This part makes the seal between a moulded screw cap and the rim of a glass vial. Take the cap's flat inner roof as datum. A round pocket, 15.7 mm across, surrounds the part there, and the part must stay in it without glue when the cap is off. With the cap tight, the rim stands 1.2 mm from the roof. It is a ring from 12 to 15.5 mm across with rounded edges and small flaws from the flame, and it presses with about 175 N while it turns against the part.

The sample, water or ethanol, touches the side facing the vial, which must give nothing off and not stick to glass. Temperatures run from -20 °C to steam at 121 °C. We use 2,000,000 a year and every cent counts.

A plain disc does the whole job and wastes no tooling: it is punched from flat strip, one a stroke. Silicone stays elastic from -20 to 121 °C. The strip is bought with a thin PTFE face already bonded on. That face goes towards the sample, resists ethanol and slides on the turning rim.

The disc is 1.5 mm thick. With 1.2 mm left between roof and rim it is squeezed by 0.3 mm, or 20%, enough for the rubber to follow small flaws in the glass. The pressure is 175 N over the rim's 75.6 mm², or 2.3 MPa on average.

At 16 mm across, the disc is 0.3 mm wider than its pocket and holds itself there by its own spring. It also covers the rim's full width when the two are centred.

CAD program (CadQuery, mm):

```python
"""Liner. Its PTFE face, toward the vial, is at z = 0; the cap's roof is at z = 1.5."""

import cadquery as cq

LINER_D = 16
LINER_T = 1.5  # with its face

liner = cq.Workplane("XY").circle(LINER_D / 2).extrude(LINER_T)

result = liner
```
